A roller blind of 0.7 kg hangs under the thin ceiling of an outdoor display bay, and a bracket at each end carries it. From the roller's axis, the ceiling's underside is 83 mm up. The roller is 66 mm in diameter and ends in journals 12 mm in diameter and 8 mm long. The ceiling is 2 mm sheet, and the only fastener is one 4.8 × 19 mm tapping screw from above, 8 mm outside the roller's end and straight over its axis. The blind is worked by a bead chain. Two brackets are needed a year.

Each bracket carries about 3.5 N and the tug of a chain, and only two are made, so printing in PA12 saves both tooling and assembly.

A tongue 50 mm wide rises from the axis to the ceiling. It is 16 mm thick, which centres the screw and leaves 6 mm of nylon on either side of its 3.8 mm pilot. The screw passes the sheet and bites 17 mm deep; the pilot goes to 19. Because one screw cannot stop the bracket from tilting, the 50 × 16 mm end face bears flat on the ceiling. The journal, 8 mm deep in its hole, keeps the bracket from turning about the screw by more than 1.4°.

Round the axis the bracket becomes a disc of 76 mm, 5 mm larger than the roller all round, which hides its end. The journal turns in a 12.2 mm hole. A ring-shaped recess 6 mm deep in the outer face leaves a hub round the hole and a rim, and takes out nylon that carries nothing.

The part in CadQuery (millimetres):

```python
"""Blind bracket. The roller's axis is z, with z = 0 at the roller's end, and +y points up to the ceiling."""

import cadquery as cq

CORE = (40, 40, 2)
SKIN = 2
PILOT = 3.8
TOP = 4130
BLIND_Z = 4005

BLIND_DROP = TOP - CORE[0] - SKIN - BLIND_Z

part = (
    cq.Workplane("XY")
    .circle(38)
    .extrude(16)
    .union(cq.Workplane("XY").box(50, BLIND_DROP, 16, centered=(True, False, False)))
    .faces(">Z")
    .workplane(origin=(0, 0, 16))
    .hole(12.2)
    .faces(">Z")
    .workplane(origin=(0, 0, 16))
    .circle(30)
    .circle(12)
    .cutBlind(-6)
    .copyWorkplane(cq.Workplane("XZ", origin=(0, BLIND_DROP, 8)))
    .circle(PILOT / 2)
    .cutBlind(19)
)

result = part
```
